We need the plates that hold the foot of a loader's lift actuator to its tower. Two plates flank each tower and share one pin; there are two towers, so four plates a year.

Datum is the pin's centre, x forward. The pin is 8 mm. The tower is a 35 mm square aluminium tube whose front face stands at x = -73.5 and whose lower end is 25 mm below the pin. The plates lie against its two sides, so the actuator's 25 mm wide eye sits between them with spacers.

The actuator pushes or pulls with 750 N and swings from 41 degrees below level to 23 above. Its gearbox is 40 mm wide, wider than the gap, and starts 15 mm from the pin. It must never touch the plates. Expect dust and knocks from stones.

Each plate takes half the thrust, 375 N, and carries it 73.5 mm back to the tower.

A flat profile does this, so it is laser cut from 4 mm 6061-T6 and welded to the tower's side. The pin hole is reamed to 8.1 mm. The pin bears with 375 / (8 x 4) = 12 MPa, and the metal beside the hole sees about 5 MPa.

The nose is a 13 mm radius round the pin. That leaves 2 mm to the gearbox at every angle of its swing, because the gearbox's rear face always stays 15 mm from the pin.

From the nose the plate widens along tangents to 63 mm at the tower's front face, where bending is greatest. It then overlaps the tower by 28 mm, which gives weld length on several edges. Its lower edge stops 18 mm below the pin, 7 mm above the tower's end, leaving a ledge for the bead.

CAD program (FreeCAD, mm):

```python
"""Lift cheek."""

import math
import FreeCAD as App
import Part
from FreeCAD import Vector

PANEL = 1.5
PLATE = 4
NOSE_X = 116
TOWER = 35
TOWER_X = NOSE_X + PANEL + TOWER / 2
LIFT_BASE = (226, -120)
EYE_D = 8


def polar(r, angle):
    return r * math.cos(math.radians(angle)), r * math.sin(math.radians(angle))


CHEEK_BACK = TOWER_X - TOWER / 2 + 7


def ear(radius, base):
    """A lug round the origin that widens to the corners of its base."""
    tips = []
    for corner, hand in ((base[0], 1), (base[-1], -1)):
        reach, bearing = math.hypot(*corner), math.degrees(math.atan2(corner[1], corner[0]))
        tips.append(Vector(*polar(radius, bearing - hand * math.degrees(math.acos(radius / reach)))))
    sides = Part.makePolygon([tips[0]] + [Vector(x, y, 0) for x, y in base] + [tips[1]])
    nose = Part.Arc(tips[1], Vector(radius, 0, 0), tips[0]).toShape()
    return Part.Face(Part.Wire(sides.Edges + [nose]))


back = CHEEK_BACK - LIFT_BASE[0]
part = ear(13, [(back + 28, 45), (back, 45), (back, -18), (back + 28, -18)]).extrude(Vector(0, 0, PLATE))
back_corners = [e for e in part.Edges
                if e.BoundBox.XMax < back + 0.01 and e.BoundBox.ZLength > PLATE - 0.01]
part = part.makeFillet(3, back_corners)
part = part.cut(Part.makeCylinder((EYE_D + 0.1) / 2, PLATE + 2, Vector(0, 0, -1)))

result = part
Part.show(result)
```
